Design the fixed axle on which a pair of chain sprockets turns inside a conveyor casing. The side plates' inner faces are 516 mm apart, and an M10 bolt comes through each from outside, with 16 to 17.5 mm of thread to engage. One axle in five slides along slots for tensioning; there, thick washers flush with the inner faces take the plates' place. Two sealed 6204 bearings (20 x 47 x 14) sit with their inboard faces 212 mm either side of the middle. Their outer rings are held in a welded tube, whose length may be a few tenths of a millimetre out. Loose sleeves of 20.1 mm bore fill the space from each bearing to the plate, all but 0.3 mm. In a jam one chain can take the whole pull, and its bearing then presses with 1.9 kN. The axle stands in a dry food plant, and 1,000 are needed a year.

Stainless 304 bar of 25 mm, turned at both ends, needs no coating. The axle is 516 mm long, so the end bolts clamp it against the plates, or against the sliding one's washers. Where it bears on the plates, it also ties them together.

The inner rings stand still under a steady load, so they may slide: their seats are 19.99 mm. Outboard of them the ends drop to 19.9 mm, and the bearing goes on freely until it reaches its place. The shoulders stop 0.3 mm short of the rings, and the sleeves leave as much free on the other side, so an error in the welded tube can't preload the bearings.

The load acts 39 mm from its plate. That gives at most 1,900 x 39 = 74,100 N mm, and on a 20 mm section (785 mm³) 94 MPa, about half the yield of 304. The M10 threads are 22 mm deep, and their drilled holes end outboard of the bearings, where the bending is less.

The model, in build123d:

```python
"""Idler axle."""

from itertools import pairwise
from math import radians, sin, tan
from build123d import *

UP = (0, 0, 1)
DOWN = (0, 0, -1)
RIGHT = (1, 0, 0)
AFT = (0, 1, 0)
COARSE = {4: 0.7, 5: 0.8, 6: 1, 8: 1.25, 10: 1.5, 12: 1.75, 14: 2, 16: 2}
TAP_DRILL, DRILL_POINT = {4: 3.3, 5: 4.2, 6: 5, 8: 6.8, 10: 8.5}, 118
HALF = 260
SIDE_T = 2
INSIDE = HALF - SIDE_T
AXLE_THREAD = 22
AXLE_D = 25
AXLE_FLOAT = 0.3  # on each side of an inner ring, so that the welded hubs' spacing can't preload the bearings
BEARING_W = 14
BEARING_Y = 212
AXLE_SEAT = 19.99
AXLE_END = 19.9


def facing(point, normal, along=None):
    """A place whose z is the normal and whose x runs along."""
    along = along or (RIGHT if abs(Vector(normal).X) < 1e-9 else AFT)
    return Plane(point, x_dir=along, z_dir=normal).location


def contour(points):
    """A face through corners (x, y) or (x, y, radius)."""
    corners, edges = [], []
    for k, point in enumerate(points):
        a, b, c = (Vector(*tuple(p)[:2]) for p in (points[k - 1], point, points[(k + 1) % len(points)]))
        radius = (*point, 0)[2]
        u, v = (a - b).normalized(), (c - b).normalized()
        half = radians(u.get_angle(v)) / 2
        corners.append([b + u * (radius / tan(half)), b + (u + v).normalized() * (radius / sin(half) - radius), b + v * (radius / tan(half))] if radius else [b])
    for before, here in pairwise(corners[-1:] + corners):
        edges.append(Edge.make_line(before[-1], here[0]))
        if len(here) == 3:
            edges.append(Edge.make_three_point_arc(*here))
    return Face(Wire(edges))


def tapped_hole(d, depth):
    """A blind thread from z = 0 downward, with the room for the tap's lead and the drill's point under it."""
    core, floor = TAP_DRILL[d] / 2, depth + 3 * COARSE[d]
    with BuildPart() as hole:
        with BuildSketch(Plane.XZ):
            add(contour([(0, 0), (d / 2, 0), (d / 2, -depth), (core, -depth), (core, -floor), (0, -floor - core / tan(radians(DRILL_POINT / 2)))]))
        revolve(axis=Axis.Z)
    return hole.part


def axle_end():
    """The outline of an axle's end as (radius, distance from the middle), inward: a free diameter, a lead-in, and the 6204's seat."""
    seat, shoulder = BEARING_Y + BEARING_W, BEARING_Y - AXLE_FLOAT
    return [(AXLE_END / 2 - 1, INSIDE), (AXLE_END / 2, INSIDE - 1), (AXLE_END / 2, seat + 1), (AXLE_SEAT / 2, seat), (AXLE_SEAT / 2, shoulder), (AXLE_D / 2, shoulder)]


with BuildPart() as axle:
    with BuildSketch(Plane.XZ):
        add(contour([(0, 0), (0, INSIDE), *axle_end(), (AXLE_D / 2, 0)]))
        mirror(about=Plane.XZ)
    revolve(axis=Axis.Z)
    with Locations(facing((0, 0, INSIDE), UP), facing((0, 0, -INSIDE), DOWN)):
        add(tapped_hole(10, AXLE_THREAD), mode=Mode.SUBTRACT)

result = axle.part
```
